- Joins the two side plates of a sprung arm that carries the front wheel and idler of a rubber track.
- Datum: the arm's pivot axis, with the arm at rest.
- Side plates: 4.8 mm structural steel, inner faces 35 mm apart. A sliding carrier, shimmed to that gap, must still fit after welding.
- Pivot boss: 49 mm in diameter between the plates, on the datum.
- Carrier: when drawn right back, its rounded end reaches 87 mm ahead of the datum, 8 mm below it.
- A fixed 16 mm pin crosses 59 mm ahead and 33 mm below; as the arm rises it moves further down relative to the arm.
- In a laden skid turn the ground pushes the wheel sideways with 760 N, 169 mm ahead.
- 120 a year, in mud.

Between boss and carrier the side plates have nothing to hold them apart, so a flat plate across the gap fills that stretch. It is a rectangle of 55 x 35 mm, laser cut from 4.8 mm S355, the same thickness as the plates it is welded to. Its 35 mm width acts as the gauge for the gap while the arm is welded.

It runs from 26 to 81 mm ahead of the pivot. That leaves a weld gap to the boss and 6 mm to the carrier when it is drawn right back. Lying level, 8 mm below the pivot, it clears the cross pin by more than 14 mm at rest, and by more as the arm rises.

The skid turn makes 760 N x 116 mm = 88 N m about the web's middle, or 2.2 kN of push and pull in the side plates. If all of that crossed the web, it would see 2,200 / (55 x 4.76) = 8 MPa. Room sets the size, not strength.

The model, in CadQuery:

```python
"""Front web. x runs forward, with the arm's pivot axis at x = 237; y = 0 is midway between the side plates, and z = 0 is the web's mid-thickness, 8 mm below the pivot."""

import cadquery as cq

PLATE = 4.76
FRONT_WEB_X = (263, 318)
CHEEK_GAP = 35

web = (
    cq.Workplane("XY", origin=(sum(FRONT_WEB_X) / 2, 0, 0))
    .box(FRONT_WEB_X[1] - FRONT_WEB_X[0], CHEEK_GAP, PLATE)
)

result = web
```
